- Front half of the carriage that climbs two rods in a small 3D printer. Its flat rear face meets the back half.
- Datum: the arm motor's axis, on that rear face; x right, z up, mm.
- Rods: 8 diameter, upright, x ±32, 7.5 forward. Four bushes, 15 × 24, centred at z ±24.
- Lift screw: M6, x −6.5, 2 forward. Its nut, 10 across flats and 5.2 high, has its top at z −13 and must not turn.
- Motor: NEMA 17 in front, 24 mm shaft rearward. The pulley starts 4 behind the rear face and is 16 across.
- On the front: switch screws at (−18, 34), (1, 34), (−1, −35.5), (18, −35.5); rocker pivot (39.5, 1.5); cable saddle (27.5, 8).
- Loads: 170 N through the nut at stall; 1.1 N m from the overhanging arm.
- Needed: 20 a year.

The overhang sets the bush spacing to work: 1.1 N m over 48 mm is 23 N, shared by two rods. Plywood 19 mm thick, 88 × 80, carries that and can be routed on both faces.

The bush pockets are 15 deep, so the bushes lie flush and the other half simply covers them. At 14.95 wide they are a push fit. Four millimetres of wood remain in front.

A 43 mm wide channel, 7.5 deep, takes the motor and keeps it from turning. It also brings the shaft 8.5 mm into the pulley; on the flat face only 1 mm would reach.

The nut sits in a rectangular pocket 10.3 wide. Its corner reliefs are only 2.1 mm drill holes, which leave flat walls to stop the nut turning. Two reamed holes take dowel pins that align the halves. Two extra screws, with nuts sunk in the channel, hold the halves together while the motor is out.

The part in CadQuery (millimetres):

```python
"""Carriage front. Its inner face, the rear one, lies on z = 0; here y is up and z points forward.
PARTING_Y and the second figure of Z_SCREW are depths behind the rods' axes."""

import math
import cadquery as cq

PLY = 19  # birch plywood, bought to 19 +-0.3; the screws are too long for 18 mm sheet
RELIEF_R = 2  # router's corner relief
ROD_GROOVE = 9.2
BUSH_D, BUSH_L = 15, 24  # LM8UU
M3_CLEAR = 3.4
WOOD_PILOT, PILOT_DEPTH = 2.1, 16  # for 2.9 tapping screws
MOTOR_PITCH = 31
MOTOR_SEAT, PILOT_SEAT, PILOT_SEAT_H = 43, 22.5, 2.5
Z_ROD_X = 32
Z_SCREW = (-6.5, 5.5)
CARRIAGE_W, CARRIAGE_H, CARRIAGE_R = 88, 80, 6
PARTING_Y = BUSH_D / 2  # the plates lie face to face, and each covers the other's bushes
BUSH_SEAT_W = BUSH_D - 0.05  # a push fit
PLATE_PIN, PLATE_PIN_D, PLATE_PIN_L = (22, -7.5), 4, 16  # two dowel pins keep the X bushes square to the Z bushes
PLATE_PIN_HOLE, PLATE_PIN_DEPTH = PLATE_PIN_D - 0.05, PLATE_PIN_L / 2 + 0.5  # reamed
PLATE_SCREW, PLATE_NUT_SINK = (6, 17), 6  # two screws keep the plates together while the motor is out
SADDLE = (27.5, 8)  # between the X motor and the right Z rod, which its screw must not reach
DADO_DEPTH = 7.5
Z_BUSH_Z = 24
SCREW_GROOVE = 8
NUT_FLATS, NUT_H, NUT_TOP = 10, 5.2, -13  # M6
NUT_RELIEF_D = WOOD_PILOT  # small corner reliefs leave its seat two flat walls that keep it from turning
PULLEY_HOLE = 18
SWITCH_SCREW_X, SWITCH_SCREW_Y = 9.5, 0.5
Z_SWITCH, X_SWITCH = (8.5, -35), (-8.5, 33.5)
ROCKER_PIVOT = (39.5, 1.5)
Z_RODS = [(-Z_ROD_X, 0), (Z_ROD_X, 0)]
PLATE_SCREWS = [(PLATE_SCREW[0], s * PLATE_SCREW[1]) for s in (-1, 1)]
PLATE_PINS = [(s * PLATE_PIN[0], s * PLATE_PIN[1]) for s in (-1, 1)]
Z_BUSHES = [(x, s * Z_BUSH_Z) for x, _ in Z_RODS for s in (-1, 1)]
CARRIAGE_SWITCH_SCREWS = [(x + s * SWITCH_SCREW_X, z + math.copysign(SWITCH_SCREW_Y, z)) for x, z in (Z_SWITCH, X_SWITCH) for s in (-1, 1)]


def nut_slots(plane, places, flats, depth, turn=90):
    """Routed slots that keep hexagon nuts from turning."""
    return plane.pushPoints(places).slot2D(1.6 * flats + 0.1, flats + 0.1, turn).extrude(depth)


def reliefs(places, w, h, r=RELIEF_R):
    """Where the cutter plunges to clear the corners of square seats."""
    back = r * math.cos(math.radians(45))
    return [(x + a * (w / 2 - back), y + b * (h / 2 - back)) for x, y in places for a in (-1, 1) for b in (-1, 1)]


NUT_SEAT = ([(Z_SCREW[0], NUT_TOP - NUT_H / 2)], NUT_FLATS + 0.3, NUT_H)
NUT_RELIEFS = reliefs(*NUT_SEAT, NUT_RELIEF_D / 2)
NUT_CORNER = NUT_FLATS / 2 / math.cos(math.radians(30)) + 0.3
NUT_SEAT_DEPTH = PARTING_Y - Z_SCREW[1] + NUT_CORNER

run = CARRIAGE_H + 8
inner = cq.Workplane("XY")
dado_floor = cq.Workplane("XY", origin=(0, 0, PLY - DADO_DEPTH))
front = cq.Workplane("XY", origin=(0, 0, PLY))

plate = inner.rect(CARRIAGE_W, CARRIAGE_H).extrude(PLY).edges("|Z").fillet(CARRIAGE_R)

# The pockets in the carriage front's inner face
pockets = {
    "Z screw groove": ([(Z_SCREW[0], 0)], SCREW_GROOVE, run, PARTING_Y - Z_SCREW[1] + SCREW_GROOVE / 2),
    "Z nut seat": (*NUT_SEAT, NUT_SEAT_DEPTH),
    "Z rod grooves": (Z_RODS, ROD_GROOVE, run, PARTING_Y + ROD_GROOVE / 2),
    "Z bush seats": (Z_BUSHES, BUSH_SEAT_W, BUSH_L, BUSH_D),
}
for places, w, h, depth in pockets.values():
    plate = plate.cut(cq.Workplane("XY").pushPoints(places).rect(w, h).extrude(depth))

for places, d, depth in (
    (NUT_RELIEFS, NUT_RELIEF_D, NUT_SEAT_DEPTH),
    (reliefs(Z_BUSHES, BUSH_SEAT_W, BUSH_L), 2 * RELIEF_R, BUSH_D),
    (PLATE_PINS, PLATE_PIN_HOLE, PLATE_PIN_DEPTH),
):
    plate = plate.cut(cq.Workplane("XY").pushPoints(places).circle(d / 2).extrude(depth))

plate = plate.cut(front.rect(MOTOR_SEAT, run).extrude(-DADO_DEPTH))

plate = (
    plate.copyWorkplane(dado_floor)
    .pushPoints([(0, 0)])
    .cboreHole(PULLEY_HOLE, PILOT_SEAT, PILOT_SEAT_H)  # NEMA 17 pilot
    .copyWorkplane(dado_floor)
    .rarray(MOTOR_PITCH, MOTOR_PITCH, 2, 2)
    .hole(M3_CLEAR)
    .copyWorkplane(dado_floor)
    .pushPoints(PLATE_SCREWS)
    .hole(M3_CLEAR)
    .copyWorkplane(dado_floor)
    .pushPoints(CARRIAGE_SWITCH_SCREWS)
    .hole(WOOD_PILOT)
)

plate = plate.cut(
    nut_slots(cq.Workplane("XY", origin=(0, 0, PLY - DADO_DEPTH)), PLATE_SCREWS, 5.5, -PLATE_NUT_SINK)
)

plate = (
    plate.copyWorkplane(front)
    .pushPoints([ROCKER_PIVOT])
    .hole(WOOD_PILOT, PILOT_DEPTH)
    .copyWorkplane(front)
    .pushPoints([SADDLE])
    .hole(WOOD_PILOT, PLY / 2)
)

result = plate
```
